A ball screw turns at up to 3,000 rpm in a pair of 20 × 47 × 14 mm angular contact bearings. On each side of the pair we need a ring that passes the axial clamping force to the bearing's inner ring and gives a shaft seal its running surface.

The screw's journal is 20 mm. Measured outward from the bearing's face, the ring ends at 7 mm, against the screw's 25 mm shoulder on one side and a 32 mm lock nut on the other. The inner ring's face is 28.5 mm across. The seal is 28 × 35 × 4 mm and sits between 1.5 and 5.5 mm. Ring and seal are pushed together blind, from the bearing's end. Peak screw thrust is 3,870 N. The seal must keep grease out of a clean room for years. We use 1,200 rings a year.

The seal decides this ring more than the thrust does. At 3,000 rpm its lip rubs at π × 0.028 × 50 = 4.4 m/s, and it would wear a groove in soft steel. Above 4 m/s the usual rule is at least 55 HRC under the lip, so I turn the ring from C45, harden it to 55–58 HRC and grind the outside to 28 mm.

The bore and both faces are ground too. Faces that aren't parallel would tilt the inner ring or bend the journal when the lock nut is tightened.

A 1.5 mm nose at 20° brings the end down to 26.9 mm, so the lip rides up onto the ring instead of folding under. That leaves a cylinder from 1.5 to 5.5 mm, the full width of the seal. Only the end toward the bearing needs the nose, but I put one on both, so that the ring can't be fitted the wrong way round. The bore's edges have 0.5 mm chamfers to start it on the journal.

The part in build123d (millimetres):

```python
"""Bearing spacer. A seal's lip runs on it; the nose at each end leads it in."""

import math
from build123d import *

LEAD_IN = 0.5
JOURNAL_D = 20
SPACER_D, SPACER_L, SPACER_NOSE, SPACER_NOSE_ANGLE = 28, 7, 1.5, 20

nose = SPACER_D / 2 - SPACER_NOSE * math.tan(math.radians(SPACER_NOSE_ANGLE))
with BuildPart() as spacer:
    with BuildSketch(Plane.XZ):
        Polygon((JOURNAL_D / 2, 0), (nose, 0), (SPACER_D / 2, SPACER_NOSE), (SPACER_D / 2, SPACER_L - SPACER_NOSE), (nose, SPACER_L), (JOURNAL_D / 2, SPACER_L), align=None)
    revolve(axis=Axis.Z)
    chamfer(spacer.edges().filter_by(GeomType.CIRCLE).group_by(SortBy.RADIUS)[0], LEAD_IN)

result = spacer.part
```
